Design the half of a toy gear case that alone places the gear pins and the motor; it meets the left half at y = 0, with y to the right and positions given as x (backward) and height above a line 1 mm over the floor. It holds a 6 × 12 mm motor at (-4.1, 23.8) with its face at y = -2.7 and a 3.15 mm pinion ahead of it, three 12 mm long, 1 mm pins at (5, 11.4), (3.6, 16.5) and (-0.8, 19.6) that end at y = 3.5, a 1.5 mm axle at (5, 6) whose collar ends at y = 2.7, and on that axis a fixed hexagon, 4.7 mm across flats and 1.7 mm long, with its end at y = 7.5. The left half carries the axle's other end and brings 1.6 mm dowels at (-7.5, 3.9) and (7.7, 22.3), whose distance scatters by about 0.14 mm; a foot with 5.75 and 4.15 mm bores rocks outside about (0, 19.3), a pin takes up to 5.3 N, and the need is 200,000 a year. Two 1.7 mm screws go in from the right at (-2.9, 5.6) and (12.9, 5), a 2 × 6 mm screw keeps the foot on, and the case slides with a little play onto the torso's 1.3 mm floor, which has its underside at 13.5 and its edge at y = 8.7. The toy rests on its tyres and on a skid at x = -14; another skid at x = 15 stays 1 mm clear of the floor.

Gear centres are safest when one moulding holds them; only the axle runs in both halves. The three pins are therefore pressed into 0.985 mm holes here, 4 to 7.2 mm deep in 3.3 mm posts, so that the other half need only retain their tips and back them at stall. Each post ends in a 1.7 mm nose on which the gear's pinion runs.

Acetal suits, since the axle turns in a plain 1.6 mm hole from y = 2.8 to 7.5, and the foot on a 5.6 mm post. The motor is pushed in from outside into a 5.9 mm seat with four ribs, up to a lip; the lip's 3.6 mm hole lets the pinion through.

The hexagon sits in a socket 4.8 mm across flats. One dowel gets a round 1.63 mm hole. The other gets a slot 0.4 mm longer than wide that points at the first, so it stops rotation but accepts the scatter.

The model, in FreeCAD:

```python
"""Case right."""

import math
import FreeCAD as App
import Part
from FreeCAD import Vector

WALL = 1.3  # thickness of the torso's floor, which the rails take between them
DRAFT = 1
SCREW_CLEAR = 1.9
LEAD_IN = 0.3
TORSO_BOTTOM = 13.5
PIVOT_Z = 19.3
FOOT_WELL_OUT = 15.8
MODULE = 0.3
PINION_TEETH = 8
WHEEL_TEETH = 28
GEAR_CLEAR = 0.04
CENTRES = MODULE * (PINION_TEETH + WHEEL_TEETH) / 2 - GEAR_CLEAR  # under load the gears take up their play; the contact ratio is then 1.2, and over 1 at all tolerances
TYRE_D = 14
WHEEL_IN = 10.8
END_FLOAT = 0.1
AXLE = (5, 6)
AXLE_D = 1.5
AXLE_PLAY = 0.1
COLLAR_T = 0.6
FLOOR_Z = AXLE[1] - TYRE_D / 2
TRAIN_ANGLES = [90, 105, 145, 128]  # from each shaft to the next, from the axle up to the motor
SHAFTS = [AXLE]
for angle in TRAIN_ANGLES:
    SHAFTS.append((SHAFTS[-1][0] + CENTRES * math.cos(math.radians(angle)), SHAFTS[-1][1] + CENTRES * math.sin(math.radians(angle))))
GEAR_L = 3.1
GEAR_STEP = 1.6
GEAR_PLAY = 0.1
GEAR_Y = [-6.9 + GEAR_STEP * k for k in (3, 2, 1, 0)]  # left face of the gear on each shaft
OUTPUT_Y, OUTPUT_L = GEAR_Y[0] + 0.2, 4
NOSE_D, NOSE_L = 1.7, 0.3  # each pinion runs against a nose on its post, which clears the next wheel
PIN_D, PIN_L, PRESS = 1, 12, 0.02  # the pins are pressed into this half of the case
MOTOR_D = 6
MOTOR_L = 12
MOTOR_Y = -2.7
CASE = [(0.2, 1.35, 4.6), (9.8, 1.35, 4.6), (9.8, 17.6, 6), (-1.9, 28.1, 3), (-8.3, 28.1, 3.5), (-8.3, 22, 3), (-5.7, 18.6, 3), (-5.7, 12.2, 1.5), (0.2, 10, 1.5)]  # its inside
CASE_WALL, CASE_OUT, CASE_FLOOR, BEARING_D, BEARING_OUT = 1, 8.5, 1.2, 3.8, WHEEL_IN - END_FLOAT
CASE_SCREWS, CASE_SCREW_OUT = [(-2.9, 5.6), (12.9, 5)], 2
DOWELS, DOWEL_D, DOWEL_L, DOWEL_PLAY = [(-7.5, 3.9), (7.7, 22.3)], 1.6, 2.6, 0.03  # they line the halves up before the pins enter
DOWEL_SLOT = 0.4  # the front dowel has a round hole, and the upper one a slot that is so much longer than wide
DOWEL_LEAN = math.degrees(math.atan2(DOWELS[1][1] - DOWELS[0][1], DOWELS[1][0] - DOWELS[0][0]))
RAILS, RAIL_T, RAIL_H = (-4.5, 7), 1, 1.3  # two on each side take the torso's floor between them
KEEL, KEEL_T = [(-14, 0.2), (-14, 2.2), (-3, 7.6), (13, 7), (16.4, 2.4), (15.6, 1), (-3, 1.6)], 1
SKID_D, SKID_LIFT = 3.6, 1
SKIDS = [(-14, FLOOR_Z + SKID_D / 2), (15, FLOOR_Z + SKID_LIFT + SKID_D / 2)]
POST_D, POST_OUT, JOURNAL_D, JOURNAL_OUT, FOOT_SCREW_D = 5.6, 14.6, 4, 16, 2
PAWL_W = 1.5
PAWL_SIDE = 0.2
BACKSTOP_AF = 4.7
BACKSTOP_IN = 7.5
WEB_IN = WHEEL_IN + 0.1
BACKSTOP_Y = WEB_IN - PAWL_SIDE - PAWL_W


def side(out=0, at=(0, 0)):
    """The plane that far out on the left, with x and z as its axes and its origin at at."""
    return App.Placement(Vector(at[0], -out, at[1]), App.Rotation(Vector(1, 0, 0), 90))


def level(z=0):
    return App.Placement(Vector(0, 0, z), App.Rotation())


def outline(corners, inset=0, taper=0):
    """A wire through the corners, each with its radius, drawn in by inset and then by taper."""
    if sum(a[0] * b[1] - a[1] * b[0] for a, b in zip(corners, corners[1:] + corners[:1])) < 0:
        corners = corners[::-1]
    spots, runs = [Vector(c[0], c[1], 0) for c in corners], []
    for k, corner in enumerate(corners):
        come = (spots[k] - spots[k - 1]).normalize()
        go = (spots[(k + 1) % len(spots)] - spots[k]).normalize()
        turn = math.atan2(come.cross(go).z, come.dot(go))
        along = (come + go).normalize()
        inward = Vector(-along.y, along.x, 0)
        spot = spots[k] + inward * ((inset + taper) / math.cos(turn / 2))
        if len(corner) > 2:
            way = math.copysign(1, turn)
            radius = max(corner[2] - way * inset, 0.4) - way * taper
            reach, sag = radius * abs(math.tan(turn / 2)), way * radius * (1 / math.cos(turn / 2) - 1)
            runs.append([spot - come * reach, spot + inward * sag, spot + go * reach])
        else:
            runs.append([spot])
    edges = []
    for run, after in zip(runs, runs[1:] + runs[:1]):
        if len(run) == 3:
            edges.append(Part.Arc(*run).toShape())
        edges.append(Part.LineSegment(run[-1], after[0]).toShape())
    return Part.Wire(edges)


def polar(radius, angle):
    return (radius * math.cos(math.radians(angle)), radius * math.sin(math.radians(angle)))


def oblong(u0, u1, v0, v1, *radius):
    return [(u0, v0, *radius), (u1, v0, *radius), (u1, v1, *radius), (u0, v1, *radius)]


def pad(plane, corners, depth, draft=DRAFT, inset=0):
    """An extrusion that narrows by its draft away from the plane."""
    near = outline(corners, inset)
    if draft:
        far = outline(corners, inset, depth * math.tan(math.radians(draft)))
        far.translate(Vector(0, 0, depth))
        prism = Part.makeLoft([near, far], True, True)
    else:
        prism = Part.Face(near).extrude(Vector(0, 0, depth))
    return prism.transformed(plane.toMatrix())


def turned(plane, corners):
    """A round body about the plane's normal, from an outline of radii and heights."""
    profile = Part.makePolygon([Vector(r, 0, h) for r, h in corners + corners[:1]])
    body = Part.Face(profile).revolve(Vector(0, 0, 0), Vector(0, 0, 1), 360)
    return body.transformed(plane.toMatrix())


def peg(plane, d, length, draft=DRAFT, lead=0):
    """A boss, pin or hole of diameter d on the plane; it narrows by its draft, and lead chamfers its end."""
    tip, way = d / 2 - abs(length) * math.tan(math.radians(draft)), math.copysign(1, length)
    end = [(tip, length - way * lead), (tip - lead, length)] if lead else [(tip, length)]
    return turned(plane, [(0, 0), (d / 2, 0), *end, (0, length)])


def bore(plane, d, length, draft=DRAFT):
    """Like peg, but d is its small end, on the plane."""
    return peg(plane, d, length, -draft)


def mouth(plane, d, lead=LEAD_IN):
    """The lead-in of a hole of diameter d; it goes in along the plane's normal, or against it if lead is negative."""
    return turned(plane, [(0, 0), (d / 2 + abs(lead), 0), (d / 2, lead), (0, lead)])


def hexagon(plane, flats, depth):
    return pad(plane, [polar(flats / math.sqrt(3), 60 * k) for k in range(6)], depth, 0)


def other_hand(part):
    return part.mirror(Vector(0, 0, 0), Vector(0, 1, 0))


def case_room():
    return pad(side(), CASE, CASE_OUT - CASE_FLOOR, 0.7)


def case_pilot():
    """For the foot screw."""
    return peg(side(FOOT_WELL_OUT + 1, (0, PIVOT_Z)), 0.8 * FOOT_SCREW_D, -7.4, 0)


def case_shell():
    """What both halves of the gear case share: tub, keel with its skids, ears for the dowels, rails and foot post."""
    shell = pad(side(), CASE, CASE_OUT, 0.7, -CASE_WALL)
    shell = shell.fuse(pad(side(), KEEL, KEEL_T)).removeSplitter()
    for at in SKIDS:
        shell = shell.fuse(peg(side(0, at), SKID_D, 1.8, lead=0.4)).removeSplitter()
    for at in DOWELS:
        shell = shell.fuse(peg(side(0, at), DOWEL_D + 2.2, DOWEL_L - 0.6)).removeSplitter()
    shell = shell.cut(case_room())
    for z in (TORSO_BOTTOM - RAIL_T - 0.15, TORSO_BOTTOM + WALL + 0.15):
        shell = shell.fuse(pad(side(CASE_OUT), oblong(*RAILS, z, z + RAIL_T, 0.4), RAIL_H)).removeSplitter()
    shell = shell.fuse(peg(side(CASE_OUT, (0, PIVOT_Z)), POST_D, POST_OUT - CASE_OUT, 0.55, 0.2)).removeSplitter()
    shell = shell.fuse(peg(side(POST_OUT, (0, PIVOT_Z)), JOURNAL_D, JOURNAL_OUT - POST_OUT, 0, 0.2)).removeSplitter()
    return shell.cut(case_pilot())


def axle_hole(start):
    """Its mouth is that far out."""
    hole = peg(side(start, AXLE), AXLE_D + AXLE_PLAY, BEARING_OUT - start, 0)
    return hole.fuse(mouth(side(start, AXLE), AXLE_D + AXLE_PLAY)).removeSplitter()


def motor_seat():
    """The motor is pressed in from outside, between four ribs, into a round seat with a lip."""
    grip, plane = (MOTOR_D - 0.1) / 2, side(0, SHAFTS[4])
    seat = turned(level(), [(0, MOTOR_Y + 2.9), (grip + 0.2, MOTOR_Y + 2.9), (grip + 0.3, CASE_OUT + 1), (0, CASE_OUT + 1)])
    rib = Part.makeBox(1.5, 0.9, CASE_OUT - MOTOR_Y - 0.6, Vector(grip - 0.75, -0.45, MOTOR_Y))
    for k in range(4):
        seat = seat.cut(rib.rotated(Vector(0, 0, 0), Vector(0, 0, 1), 45 + 90 * k))
    seat = seat.fuse(peg(level(MOTOR_Y), 2 * grip, MOTOR_L, 0)).removeSplitter()
    return seat.transformed(plane.toMatrix())


def slot_outline(width, z=0):
    c, r = DOWEL_SLOT / 2, width / 2
    return Part.Wire([
        Part.LineSegment(Vector(-c, -r, z), Vector(c, -r, z)).toShape(),
        Part.Arc(Vector(c, -r, z), Vector(c + r, 0, z), Vector(c, r, z)).toShape(),
        Part.LineSegment(Vector(c, r, z), Vector(-c, r, z)).toShape(),
        Part.Arc(Vector(-c, r, z), Vector(-c - r, 0, z), Vector(-c, -r, z)).toShape(),
    ])


def dowel_slot():
    """It points at the round hole, so that its dowel only keeps the halves from turning."""
    width = DOWEL_D + DOWEL_PLAY
    slot = Part.Face(slot_outline(width)).extrude(Vector(0, 0, DOWEL_L))
    lead = Part.makeLoft([slot_outline(width + 2 * LEAD_IN), slot_outline(width, LEAD_IN)], True, True)
    slot = slot.fuse(lead).removeSplitter()
    slot = slot.rotated(Vector(0, 0, 0), Vector(0, 0, 1), DOWEL_LEAN)
    return slot.transformed(side(0, DOWELS[1]).toMatrix())


floor, pin_end, thrust = CASE_OUT - CASE_FLOOR, PIN_L - CASE_OUT, OUTPUT_Y + OUTPUT_L + COLLAR_T + END_FLOAT
case = case_shell()
case = case.fuse(bore(side(thrust, AXLE), BEARING_D - 0.2, floor - thrust, 0.6)).removeSplitter()
case = case.fuse(peg(side(floor, AXLE), BACKSTOP_AF + 2.7, BACKSTOP_IN - floor - 1.1, lead=0.4)).removeSplitter()
case = case.fuse(peg(side(CASE_OUT, AXLE), BACKSTOP_AF + 2.7, BACKSTOP_Y - PAWL_SIDE - CASE_OUT)).removeSplitter()
case = case.cut(hexagon(side(BACKSTOP_IN, AXLE), BACKSTOP_AF + 0.1, 2))
case = case.cut(mouth(side(BACKSTOP_Y - PAWL_SIDE, AXLE), BACKSTOP_AF + 0.1, -0.45))
case = case.cut(axle_hole(thrust))
case = case.cut(peg(side(0, DOWELS[0]), DOWEL_D + DOWEL_PLAY, DOWEL_L, 0))
case = case.cut(mouth(side(0, DOWELS[0]), DOWEL_D + DOWEL_PLAY))
case = case.cut(dowel_slot())
for at in CASE_SCREWS:
    case = case.fuse(peg(side(0, at), 4.6, CASE_SCREW_OUT).cut(case_room())).removeSplitter()
    case = case.cut(peg(side(0, at), SCREW_CLEAR, CASE_SCREW_OUT, 0))
case = case.fuse(bore(side(MOTOR_Y - 0.9, SHAFTS[4]), MOTOR_D + 1.9, 0.9 - MOTOR_Y, 0.6)).removeSplitter()
case = case.fuse(bore(side(0, SHAFTS[4]), MOTOR_D + 2.8, floor + 0.2, 0.6)).removeSplitter()
for at, y in zip(SHAFTS[1:4], GEAR_Y[1:]):
    end = y + GEAR_L + GEAR_PLAY
    case = case.fuse(bore(side(end + NOSE_L, at), 3.3, floor - end - NOSE_L + 0.2, 0.6)).removeSplitter()
    case = case.fuse(bore(side(end, at), NOSE_D, NOSE_L)).removeSplitter()
    case = case.cut(peg(side(end, at), PIN_D - PRESS * 3 / 4, pin_end - end, 0))
    case = case.cut(mouth(side(end, at), PIN_D - PRESS * 3 / 4, 0.1))
case = case.cut(motor_seat())
case = case.cut(peg(side(MOTOR_Y - 1, SHAFTS[4]), 3.6, 1, 0)).removeSplitter()

result = other_hand(case)
Part.show(result)
```
